This plate closes the back of a robot joint's motor and holds the shaft's rear bearing. Datum: the motor axis and the shoulder in the housing that the plate seats on; z runs rearward, and angles run anticlockwise as seen from the front.

- Housing bore Ø69.5, with three radial M3 screws at z = 2.75, at 30°, 150° and 270°.
- Bearing 17 × 26 × 5, from z = -2 to 3, with a wave spring 1 mm high behind it. A Ø19.6 sleeve passes through to the rear.
- The winding ends at z = -0.5, the Ø33 rotor stop at z = -2.5.
- Brake on z = 5.5: three M2.5 on Ø44 at 90°, 210° and 330°; 1.3 N m.
- Heat spreader on the same face: two M2.5 at radius 27, at 219.4° and 260.6°; 4 W.
- Motor plug, 12 × 5.2 mm, passes at radius 21.5, 240°; sensor lead, Ø1.2, at radius 23, 195°.
- 3,000 rpm; 1,600 a year.

Bearing seat and outer rim must run true to each other, so both are turned on one 6061-T6 blank. Aluminium also carries the spreader's 4 W out to the housing.

The rim is Ø69.48, a close fit in the bore. The plate is 5.5 mm thick, which leaves 1.25 mm on each side of the radial M3 threads.

Bearing and spring need 6 mm of depth, more than the plate can give with a floor behind them. A hub, Ø29.5, therefore stands 2 mm forward and ends 0.5 mm short of the rotor stop. The seat is 26.02 mm, so the outer ring can slide under the spring. Behind it a 1.5 mm floor backs the spring, and its 21.5 mm hole clears the sleeve by almost 1 mm.

A slot, 12.15 × 5.35 mm, lets the plate pass over the plug and lines the winding up with it. The sensor lead has a 2 mm hole.

The part in CadQuery (millimetres):

```python
"""Rear plate 20. Here z points forward: the face on the housing's shoulder lies at z = -72.5, the brake's face at z = -78."""

import math
import cadquery as cq

CUP_AT = 14.5
FRONT_WALL = 6.5
END_TURNS = 3.5
REAR_PLATE = 5.5
REAR_HUB = 2
HUB_D = 29.5
PLATE_ANGLES = (30, 150, 270)
PLATE_THREAD = 7
BEARING_OD = 26
BEARING_WIDTH = 5
SPRING_ROOM = 1
POST_PCD = 44
BRAKE_ANGLES = (90, 210, 330)
LEAD_RADIUS, LEAD_ANGLE = 21.5, 240  # the motor's plug stands in the rear plate here, and the board's header goes onto it
MOTOR_PLUG = (12, 5.2)
PLUG_PLAY = 0.15
SENSOR_LEAD = 135  # in the drive board's axes; 195 in the plate's
LEADS_AT, SENSOR_HOLE = 23, 2  # the radius that the sensor lead passes on, and the diameter of its hole
BOARD_TURN = 30  # the board's own y points at the motor's plug
SPREADER_SCREW = (9.5, 25.3)
FIT = 0.02


class Size:
    """One of the three joint modules, named for its strain wave gear."""

    def __init__(self, gear, cup_length, stator, stack):
        self.gear = gear
        self.cup_length = cup_length
        self.stator = stator
        self.stack = stack

    plate = property(lambda s: s.stator + 1.5)
    mouth = property(lambda s: CUP_AT + s.cup_length)
    gear_end = property(lambda s: s.mouth - 1.5)
    stator_at = property(lambda s: s.gear_end + FRONT_WALL + 0.5 + END_TURNS)
    plate_at = property(lambda s: s.stator_at + s.stack + END_TURNS + 0.5)
    brake_at = property(lambda s: s.plate_at + REAR_PLATE)
    rear_bearing_at = property(lambda s: s.plate_at - REAR_HUB)
    cooled = property(lambda s: s.gear > 14)  # the small bridge loses 0.2 W and needs no heat spreader


LARGE = Size(20, 29, 68, 16)
PITCH = {2.5: 0.45, 3: 0.5, 4: 0.7, 5: 0.8, 6: 1}


def section(points):
    """Half section of a round piece, from (diameter, z) pairs."""
    return cq.Workplane("XZ").polyline([(d / 2, z) for d, z in points]).close()


def polar(radius, angle, z=0):
    return (radius * math.cos(math.radians(angle)), radius * math.sin(math.radians(angle)), z)


def radial(radius, angles, z):
    """Places round a rim, their z pointing out."""
    return [cq.Location(cq.Plane(polar(radius, a, z), (0, 0, 1), polar(1, a))) for a in angles]


def core_d(d):
    return round(d - PITCH[d], 2)


def tapped(d, depth):
    """A blind tapped hole down from z = 0: thread, three pitches of tap drill, and its point."""
    core, end = core_d(d), depth + 3 * PITCH[d]
    profile = section([(0, 0.1), (d, 0.1), (d, -depth), (core, -depth), (core, -end), (0, -end - 0.3 * core)])
    return profile.revolve(360, (0, 0, 0), (0, 1, 0))


def plate_screws(s, d):
    return radial(d / 2, PLATE_ANGLES, -s.plate_at - REAR_PLATE / 2)


def board_frame(z):
    """The drive board's axes at that height of the module."""
    return cq.Workplane(cq.Plane((0, 0, z), polar(1, -BOARD_TURN), (0, 0, -1)))


def rear_plate_profile(s):
    """Outside from the front to the rear, then the bearing's bore back to the front."""
    d, hub, front, rear = s.plate - FIT, -s.rear_bearing_at, -s.plate_at, -s.brake_at
    floor = hub - BEARING_WIDTH - SPRING_ROOM
    outside = [(HUB_D, hub), (HUB_D, front), (d - 0.4, front), (d, front - 0.2), (d, rear)]
    inside = [(21.5, rear), (21.5, floor), (BEARING_OD + FIT, floor), (BEARING_OD + FIT, hub - 0.4), (BEARING_OD + FIT + 0.8, hub)]
    return outside, inside


def motor_plug_place(z):
    """Its x runs along the rim, its z toward the drive board."""
    return cq.Plane(polar(LEAD_RADIUS, LEAD_ANGLE, z), polar(1, LEAD_ANGLE + 90), (0, 0, -1))


def motor_plug_slot(s):
    return cq.Workplane(motor_plug_place(-s.plate_at)).slot2D(*(size + PLUG_PLAY for size in MOTOR_PLUG))


s = LARGE

outside, inside = rear_plate_profile(s)
plate = section(outside + inside).revolve(360, (0, 0, 0), (0, 1, 0))

plate = (
    plate.copyWorkplane(cq.Workplane("XY", origin=(0, 0, -s.plate_at)))
    .pushPoints([polar(POST_PCD / 2, a) for a in BRAKE_ANGLES])
    .hole(2.5)
)
if s.cooled:
    plate = (
        plate.copyWorkplane(board_frame(-s.brake_at))
        .pushPoints([(side * SPREADER_SCREW[0], SPREADER_SCREW[1]) for side in (1, -1)])
        .hole(2.5)
    )
plate = (
    plate.copyWorkplane(board_frame(-s.brake_at))
    .pushPoints([polar(LEADS_AT, SENSOR_LEAD)])
    .hole(SENSOR_HOLE)
)

plate = plate.cut(motor_plug_slot(s).extrude(REAR_PLATE))

screw_hole = tapped(3, PLATE_THREAD).val()
for place in plate_screws(s, s.plate):
    plate = plate.cut(cq.Workplane(obj=screw_hole.moved(place)))

result = plate
```
